This shaft carries the motor's magnets in a robot's wrist joint and drives the gear. Zero is the end face of the gear's input, positive away from the gear.
- Gear input: 27 mm across, with six M3 threads on a 20.5 mm circle. Long screws reach it from the far end.
- Magnet ring: bore 30, from −2 to 12, glued on.
- Rear bearing, 25 x 32 x 4: from 16.5 to 20.5. A spring pushes its outer ring toward the gear with 12 N.
- Inner bearing, 10 x 15 x 4: from 17.5 to 21.5. It steadies a 10 mm cable tube that runs through everything.
- Brake clutch: bears on the shaft's end at 23, with a 15 mm pilot 1.4 mm deep.

The stator's bore is 37, and the gear's case begins at −6.5. Speed 3,000 rpm, torque 0.44 N m. Six a year.

Two bearings, six screws and a cable tube share a 25 mm circle, so this part is mostly thin wall. The 3.2 mm screw holes leave just 0.65 mm under the rear bearing's seat. I therefore take 7075-T6, the stronger aluminium, and turn the bearing and magnet seats in one chucking so that they run true.

At the gear's end, a 27.02 mm recess, 3.5 mm deep, fits over the input and centres the shaft. A 35 mm collar stops the magnet ring and still clears the stator's bore. The magnets' seat is 29.96 mm, which leaves room for glue.

The rear bearing sits on 25.01 mm, against a 26.5 mm shoulder. That shoulder is only 0.75 mm high, so it touches the inner ring alone while the spring pushes. Inside, a 14.99 mm seat holds the small bearing and then takes the clutch's pilot. The rest of the bore is 12 mm, clear of the tube.

CAD program (CadQuery, mm):

```python
"""Small rotor shaft. Here z runs toward the gear, against the brief's direction, and the brief's zero, the end face of the gear's input, lies at z = -0.5."""

import cadquery as cq

SEAM = 1
HUB_PILOT = 1.4
FIT = 0.04
ROTOR_PRESS = 0.01
ROTOR_FIT = 0.02
end = 50
gear_l = 52.5
in_d, in_pcd = 27, 20.5
stack, rotor_bore = 14, 30
stack_past, rear = 2, -17
bearing, preload = (25, 32, 4), (27.5, 31.6, 0.25, 1)
tube_bearing = (10, 15, 4)
PLATE_LIP = 1

out = end + SEAM  # the gear's output face
gear_input = out + 1 - gear_l
stack_top = gear_input + stack_past
collar = max(gear_input + 2.5, stack_top + 1.5)  # the rotor shaft's end at the gear
lip = rear - bearing[2] - preload[3]  # the preload washer's seat in the end plate
tail = lip - PLATE_LIP - 0.5  # the rotor shaft's end

tube_bearing_at = tail + HUB_PILOT + 0.1
seat, pilot, bore = (tube_bearing[1] - ROTOR_PRESS) / 2, (in_d + ROTOR_FIT) / 2, tube_bearing[1] / 2 - 1.5
journal, shoulder, magnets = (bearing[0] + ROTOR_PRESS) / 2, tube_bearing_at + tube_bearing[2], (rotor_bore - FIT) / 2
neck = bearing[0] / 2 + 0.75
step = stack_top - stack - 2
rim = rotor_bore / 2 + 2.5
chamfer = 0.3

# half section (radius, z)
shaft = (
    cq.Workplane("XZ")
    .polyline([
        (seat, tail + chamfer), (seat + chamfer, tail),
        (journal - chamfer, tail), (journal, tail + chamfer),
        (journal, rear), (neck, rear), (neck, step),
        (magnets - chamfer, step), (magnets, step + chamfer),
        (magnets, stack_top), (rim, stack_top), (rim, collar),
        (pilot + chamfer, collar), (pilot, collar - chamfer),
        (pilot, gear_input), (bore, gear_input), (bore, shoulder), (seat, shoulder),
    ])
    .close()
    .revolve(360, (0, 0, 0), (0, 1, 0))
)

rotor_holes = (
    cq.Workplane("XY", origin=(0, 0, tail - 1))
    .polarArray(in_pcd / 2, 0, 360, 6)
    .circle(3.2 / 2)
    .extrude(gear_input - tail + 2)
)

result = shaft.cut(rotor_holes)
```
